The lowest spring of a right prosthetic foot meets the ground through a foot shell and a shoe. Lengths run forward from the leg's axis, widths to the right. The shell's inside reaches from -55 to 205 mm and is about 74 mm wide at the ball and 54 mm at the heel, with its middle 4 mm to the left. Two upper leaves, one on the other and each 48 mm wide with a 5 mm split along the middle, come down on this part at 4.5° to the shell's floor. The top one ends at 129 mm, and the one that lies on this part at 140 mm. They are held at 116 mm, 12.5 mm to either side, by sleeve nuts 10 mm across whose flanges, 17 mm wide and 1.8 mm thick, lie underneath. A rubber pad supports the heel from above between -24 and 4 mm. Each step brings 1600 N at -40 mm, then at 175 mm. Fifty are needed a year.

I cut the leaf from 6.35 mm 7075-T6 plate and roll it, which needs no mould. Ahead of the upper leaves the toe load has a lever of 35 mm: 1600 x 35 / (52 x 6.35² / 6) = 160 MPa. At the heel the rubber pad gives and bears over its whole length, so I take the lever to its middle, 30 mm: 1600 x 30 / (45 x 6.35² / 6) = about 160 MPa, as much as at the toe.

The outline runs from -48 to 194 mm and is 57 mm wide at the ball, inside the shell all round. From the side, heel and toe are flat. Between them the leaf rises 8 mm in an arch and falls at 4.5°, which gives the upper leaves a flat land and lifts the nuts' flanges to about the level of the toe's underside.

A 5 mm split from 80 mm to the toe carries on that of the upper leaves, so that each half of the forefoot can follow uneven ground. The nut holes are 10.4 mm. The leaf is painted, because an anodic skin would start fatigue cracks.

The model, in FreeCAD:

```python
"""Sole leaf."""

import math
import FreeCAD as App
import Part
from FreeCAD import Vector


def polar(r, angle):
    return r * math.cos(math.radians(angle)), r * math.sin(math.radians(angle))


LEAF_T = 6.35
SPLIT_W = 5
HEEL_Y, TOE_Y, HEEL_RISE, LAND_FALL = -48, 194, 9, 4.5
BOLT_Y = 116
BOLT_X = 12.5
SOLE_LEAF = [(-24, HEEL_Y, 13), (18, HEEL_Y, 13), (24, 60, 200), (26, 140, 120), (12, TOE_Y, 8), (-22, TOE_Y, 14), (-32, 140, 120), (-26, 60, 200)]
SOLE_SPLIT_Y = 80
NUT_HOLE = 10.4


def across(side, x0=-100, x1=100):
    """A side view (y, z), drawn across from x0 to x1."""
    return side.translated(Vector(x0, 0, 0)).extrude(Vector(x1 - x0, 0, 0))


def rounded(points):
    """The face inside corners (x, y, radius)."""
    arcs = []
    for a, b, c in zip(points[-1:] + points, points, points[1:] + points[:1]):
        corner, r = Vector(b[0], b[1], 0), b[2]
        u = (Vector(a[0], a[1], 0) - corner).normalize()
        v = (Vector(c[0], c[1], 0) - corner).normalize()
        half = math.acos(u.dot(v)) / 2
        middle = (u + v).normalize()
        arcs.append((corner + u * (r / math.tan(half)), corner + middle * (r * (1 / math.sin(half) - 1)), corner + v * (r / math.tan(half))))
    edges = []
    for arc, following in zip(arcs, arcs[1:] + arcs[:1]):
        edges.append(Part.Arc(*arc).toShape())
        edges.append(Part.LineSegment(arc[2], following[0]).toShape())
    return Part.Face(Part.Wire(edges))


def walk(start, heading, legs):
    """Places (point, heading) along a leaf's middle line or face. A leg is a length, or a radius and an angle."""
    places = [(Vector(0, *start), heading)]
    for leg in legs:
        at, heading = places[-1]
        r, turn = leg if isinstance(leg, tuple) else (0, 0)
        chord = 2 * r * abs(math.sin(math.radians(turn / 2))) if turn else leg
        places.append((at + Vector(0, *polar(chord, heading + turn / 2)), heading + turn))
    return places


def leaf_side(start, heading, legs):
    def beside(place, way):
        at, angle = place
        return at + Vector(0, *polar(way * LEAF_T / 2, angle + 90))

    places = walk(start, heading, legs)
    edges = []
    for way in (1, -1):
        for a, b, leg in zip(places, places[1:], legs):
            if isinstance(leg, tuple):
                r, turn = leg
                middle = walk((a[0].y, a[0].z), a[1], [(r, turn / 2)])[-1]
                edges.append(Part.Arc(beside(a, way), beside(middle, way), beside(b, way)).toShape())
            else:
                edges.append(Part.LineSegment(beside(a, way), beside(b, way)).toShape())
    for place in (places[0], places[-1]):
        edges.append(Part.LineSegment(beside(place, 1), beside(place, -1)).toShape())
    return Part.Face(Part.Wire(Part.sortEdges(edges)[0]))


def sole_path():
    """Heel, arch, the land for the bolts, and toe; heel and toe lie on the shell's floor, at z = 0."""
    start, legs = (HEEL_Y, LEAF_T / 2), [15, (80, HEEL_RISE), 34, (150, -HEEL_RISE - LAND_FALL), 0, (150, LAND_FALL)]
    legs[4] = (walk(start, 0, legs)[-1][0].z - LEAF_T / 2) / math.sin(math.radians(LAND_FALL))
    return start, 0, legs + [TOE_Y - walk(start, 0, legs)[-1][0].y]


def land():
    """The underside of the sole leaf between the forefoot bolts, in that leaf's coordinates."""
    at = walk(*sole_path())[4][0]
    middle = Vector(0, BOLT_Y, at.z - (BOLT_Y - at.y) * math.tan(math.radians(LAND_FALL)))
    tilt = App.Rotation(Vector(1, 0, 0), -LAND_FALL)
    return App.Placement(middle + tilt.multVec(Vector(0, 0, -LEAF_T / 2)), tilt)


def sole_split():
    """The split between the toes from above, round at its closed end and open at the toe."""
    r, y0, y1 = SPLIT_W / 2, SOLE_SPLIT_Y + SPLIT_W / 2, TOE_Y + 20
    end = Part.Arc(Vector(-r, y0, 0), Vector(0, SOLE_SPLIT_Y, 0), Vector(r, y0, 0)).toShape()
    sides = Part.makePolygon([Vector(r, y0, 0), Vector(r, y1, 0), Vector(-r, y1, 0), Vector(-r, y0, 0)])
    return Part.Face(Part.Wire([end] + sides.Edges))


def upright(face):
    return face.translated(Vector(0, 0, -30)).extrude(Vector(0, 0, 60))


leaf = across(leaf_side(*sole_path()))
leaf = leaf.common(upright(rounded(SOLE_LEAF)))
leaf = leaf.cut(upright(sole_split()))
for x in (-BOLT_X, BOLT_X):
    hole = Part.makeCylinder(NUT_HOLE / 2, 2 * LEAF_T, Vector(x, 0, -1))
    leaf = leaf.cut(hole.transformed(land().toMatrix()))

result = leaf.removeSplitter()
Part.show(result)
```
